- Lies between a 1,000 V charging gun and the metal bracket by which a robot holds it, and keeps the gun's plastic shell off the metal.
- The gun has a flat side face, 64 x 61 mm, with 6 mm corner radii.
- Four M5 screws pass from the bracket into that face. Measured from the face's lower rear corner they stand 12 and 52 along, 13 and 48 up.
- The bracket can be set 3 to 6 mm from the gun.
- Plugging in pushes the gun parallel to the face with 140 N, level with the middle of the screws and 42 mm away from the face.
- Rain, sun, -10 to 45 °C. It must not swell, or the screws lose their grip.
- One per robot, 100 a year.

The pad must stay the same size when wet and bear screw pressure. Acetal does both; nylon would take up water and swell. It must be a black, UV-stabilised grade, as plain acetal chalks and cracks in the sun.

The pad is no guard against the 1,000 V: four steel screws bridge it, from the bracket into the gun. The gun's own shell must do the insulating.

It covers the gun's whole flat face, 64 x 61 with 6 mm corners, so the clamping force spreads and no edge of the bracket touches the shell. A thickness of 4 mm is a stock sheet size within the allowed gap, and it keeps the gun close to the bracket.

The four holes are 5.5 mm, plain clearance for M5. The plugging force is only 35 N per screw, which the clamped faces carry by friction. Its 42 mm lever adds 140 x 42 / (2 x 40) = 74 N of pull on two screws.

With a flat outline and no steps, the pad is laser cut from sheet in one pass and needs no further work.

The model, in build123d:

```python
"""Gun pad. x runs toward the gun's nose, y up; the lower rear corner of the gun's face is at (66, 42). z = 0 lies on the bracket."""

import math
from build123d import *

GUN_SCREWS = [(x, z) for x in (78, 118) for z in (55, 90)]
PAD_T = 4
DOWN = (Align.CENTER, Align.CENTER, Align.MAX)
CLEAR = {3: 3.4, 4: 4.5, 5: 5.5, 6: 6.6, 8: 9, 10: 11, 12: 13.5}


def outline(points, plane=Plane.XY):
    """A face through corners (u, v), or (u, v, radius)."""
    if sum(a[0] * b[1] - a[1] * b[0] for a, b in zip(points, [*points[1:], points[0]])) < 0:
        points = points[::-1]
    face = Face(Wire.make_polygon([(p[0], p[1], 0) for p in points]))
    for radius in sorted({p[2] for p in points if len(p) > 2}):
        corners = [p[:2] for p in points if p[2:] == (radius,)]
        face = face.fillet_2d(radius, [v for v in face.vertices() if any(math.dist((v.X, v.Y), c) < 1e-6 for c in corners)])
    return plane * face


def level(z):
    return Plane.XY.offset(z)


def holes(points, d, depth, plane):
    """Holes that go from the plane into the piece."""
    with Locations(*(Location(plane) * Pos(*p) for p in points)):
        Cylinder(d / 2, depth, align=DOWN, mode=Mode.SUBTRACT)


with BuildPart() as pad:
    extrude(outline([(66, 42, 6), (130, 42, 6), (130, 103, 6), (66, 103, 6)]), PAD_T)
    holes(GUN_SCREWS, CLEAR[5], PAD_T, level(PAD_T))

result = pad.part
```
